- Drives the propeller shaft of a small quadcopter, and passes the rotor's lift to the lower bearing.
- Datum: shaft axis; heights from the body's seam.
- Pinion: nylon, 10 teeth, module 0.3, 20°, profile shift +0.3, at 9.05 mm centres, teeth from z 1.5 to 4.9. The ratio must be five to one.
- Shaft: 1.95 mm, knurled here, with a 3.2 mm head whose upper face is at z 2.2.
- Lower bush: bronze, 4 mm outside, underside at z 6.1. The shaft needs 0.3 mm of end play below it.
- The motor's face is at z 5.7, from 5 mm off the shaft's axis outward.
- Loads: 5.2 mN·m peak at the shaft, 0.5 N upward thrust, 7,500 rpm.
- Needed: 800,000 a year.

The gear is also a thrust bearing, so it is acetal, which slides on bronze with little friction. Injection moulding forms teeth, hub and bore in one shot.

Fifty teeth of module 0.3 give the ratio, and a profile shift of −0.3 matches the pinion. The tip diameter is 15.4 mm. Peak tooth force is 5.2 / 7.5 = 0.69 N, for which a 2.2 mm face is ample. The teeth lie from z 2.5 to 4.7, inside the pinion's length. Lift raises them by 0.3 mm, which puts 0.1 mm past the pinion's end but stays clear of the motor.

The hub runs from the shaft's head at z 2.2 up to 5.8, which leaves the 0.3 mm of play under the bush. At 3.9 mm across it bears on nearly the whole bush.

Between hub and rim the web is recessed 0.7 mm on each side, to 0.8 mm thick, which saves mass. The gate stands in that recess, clear of the thrust face. The bore is 1.90 mm, 0.05 under the shaft, with a lead-in at each end.

The part in FreeCAD (millimetres):

```python
"""Rotor gear."""

import math
import FreeCAD as App
import Part
from FreeCAD import Vector

DRAFT = 1.0
MODULE = 0.3
PRESSURE_ANGLE = 20
SHIFT = 0.3
BACKLASH = 0.03
ROTOR_GEAR = 50
SHAFT_D = 1.95
GRIP = 0.05
ROTOR_PLAY = 0.3
POD_Z = 6.3
BUSH_PROUD = 0.2
GEAR_Z = 2.5
GEAR_W = 2.2
WEB_SUNK = 0.7
HUB_Z = 2.2


def lean(height, draft=DRAFT):
    return abs(height) * math.tan(math.radians(draft))


def post(at, d, z0, z1, draft=DRAFT):
    """A round post or hole, d across at z0, that grows by its draft toward z1."""
    return Part.makeCone(d / 2, d / 2 + lean(z1 - z0, draft), abs(z1 - z0),
                         Vector(at[0], at[1], z0), Vector(0, 0, z1 - z0))


def teeth(count, shift):
    """The outline of an involute spur gear, with a tooth on +x."""
    pitch, pressure = MODULE * count / 2, math.radians(PRESSURE_ANGLE)
    base, tip, root = pitch * math.cos(pressure), pitch + MODULE * (1 + shift), pitch - MODULE * (1.25 - shift)
    involute = lambda angle: math.tan(angle) - angle
    at_pitch = (MODULE * (math.pi / 2 + 2 * shift * math.tan(pressure)) - BACKLASH) / (2 * pitch)
    half = lambda r: at_pitch + involute(pressure) - involute(math.acos(min(base / r, 1)))

    def spot(r, side, tooth):
        angle = 2 * math.pi * tooth / count + side * half(r)
        return Vector(r * math.cos(angle), r * math.sin(angle), 0)

    middle = (max(base, root) + tip) / 2
    edges = []
    for k in range(count):
        edges += [
            Part.Arc(spot(root, -1, k), spot(middle, -1, k), spot(tip, -1, k)).toShape(),
            Part.LineSegment(spot(tip, -1, k), spot(tip, 1, k)).toShape(),
            Part.Arc(spot(tip, 1, k), spot(middle, 1, k), spot(root, 1, k)).toShape(),
            Part.LineSegment(spot(root, 1, k), spot(root, -1, (k + 1) % count)).toShape(),
        ]
    return Part.Face(Part.Wire(edges))


def hub_bore(d, z0, z1):
    """A through bore with a lead-in at each end."""
    r, lead = d / 2, min(0.25, d / 8)
    bore = Part.makeCylinder(r, z1 - z0, Vector(0, 0, z0))
    return bore.multiFuse([
        Part.makeCone(r + lead, r, lead, Vector(0, 0, z0)),
        Part.makeCone(r, r + lead, lead, Vector(0, 0, z1 - lead)),
    ])


top = POD_Z - BUSH_PROUD - ROTOR_PLAY
gear = teeth(ROTOR_GEAR, -SHIFT).translated(Vector(0, 0, GEAR_Z)).extrude(Vector(0, 0, GEAR_W))
for z, way in ((GEAR_Z + WEB_SUNK, -1), (GEAR_Z + GEAR_W - WEB_SUNK, 1)):
    gear = gear.cut(post((0, 0), 12, z, z + way, 5))
gear = gear.multiFuse([post((0, 0), 3.9, z, GEAR_Z + GEAR_W / 2) for z in (HUB_Z, top)]).removeSplitter()
gear = gear.cut(hub_bore(SHAFT_D - GRIP, HUB_Z, top)).removeSplitter()

result = gear
Part.show(result)
```
